A welding robot's outer hose, about 21 mm thick, must be held away from the arm at two places. At each, a bracket stands on a flat 5 mm aluminium cover with two tapped M5 holes 13 mm apart. Measured from the nearer hole, the hose clip's flat band bears on an upright face 35 mm further along the line of the holes, and is held by one M4 screw. That screw sits 35 mm above the cover at one place and 55 mm at the other. The hose swings with the arm, and somebody will pull on it: allow 200 N at the higher screw, along the line of the holes. Spatter and grinding dust are normal. Robots are built at 400 a year, so 800 brackets are needed, preferably all alike.

One bracket serves both places if it has both clip holes, so the upright leg is tapped M4 at 35 and 55 mm. It is an L of S355, laser cut and bent once, which needs no tool of its own.

The sheet is 6 mm thick and 24 mm wide. The 200 N pull acts about 52 mm above the middle of the foot and gives 10.4 N m. At the foot's screw hole, 18.5 mm of width is left, with a section modulus of 111 mm³, so the stress is about 94 MPa against a yield of 355. The thickness also gives the M4 thread 6 mm of steel, so no nut is needed behind the leg.

The inside bend radius is 14 mm. The foot stays flat to 15 mm from the nearer hole's centre, which leaves room for a washer. The free corners are rounded to 6 mm, the part is tumbled so that no edge cuts the hose, and it is then painted.

The model, in CadQuery:

```python
"""Hose bracket.

It stands on the cover at z = 0. x runs along the line of the holes toward the clip, and starts at the leg's face
on the foot's side, so the nearer hole lies at x = -29 and the clip's face at x = 6.
"""

import cadquery as cq

CLEAR = {3: 3.4, 4: 4.5, 5: 5.5, 6: 6.6, 8: 9, 10: 11, 16: 18}
BRACKET_FOOT, BRACKET_LEG, BRACKET_W, BRACKET_T, BRACKET_R, BRACKET_HOLES = 52, 78, 24, 6, 14, (35, 55)
BOLT_POINTS, BOLT_SIZE = [(-42, 0), (-29, 0)], 5
CLIP_BOLT_SIZE = 4

t = BRACKET_T
bracket = (
    cq.Workplane("XZ")
    .moveTo(-BRACKET_FOOT, 0)
    .lineTo(-BRACKET_R, 0)
    .tangentArcPoint((t, BRACKET_R + t), relative=False)
    .lineTo(t, BRACKET_LEG)
    .lineTo(0, BRACKET_LEG)
    .lineTo(0, BRACKET_R + t)
    .tangentArcPoint((-BRACKET_R, t), relative=False)
    .lineTo(-BRACKET_FOOT, t)
    .close()
    .extrude(BRACKET_W / 2, both=True)
    .edges("(|X and >Z) or (|Z and <X)")
    .fillet(t)
)

foot_holes = cq.Workplane("XY").pushPoints(BOLT_POINTS).circle(CLEAR[BOLT_SIZE] / 2).extrude(t)
clip_holes = cq.Workplane("YZ").pushPoints([(0, z) for z in BRACKET_HOLES]).circle(CLIP_BOLT_SIZE / 2).extrude(t)

result = bracket.cut(foot_holes).cut(clip_holes)
```
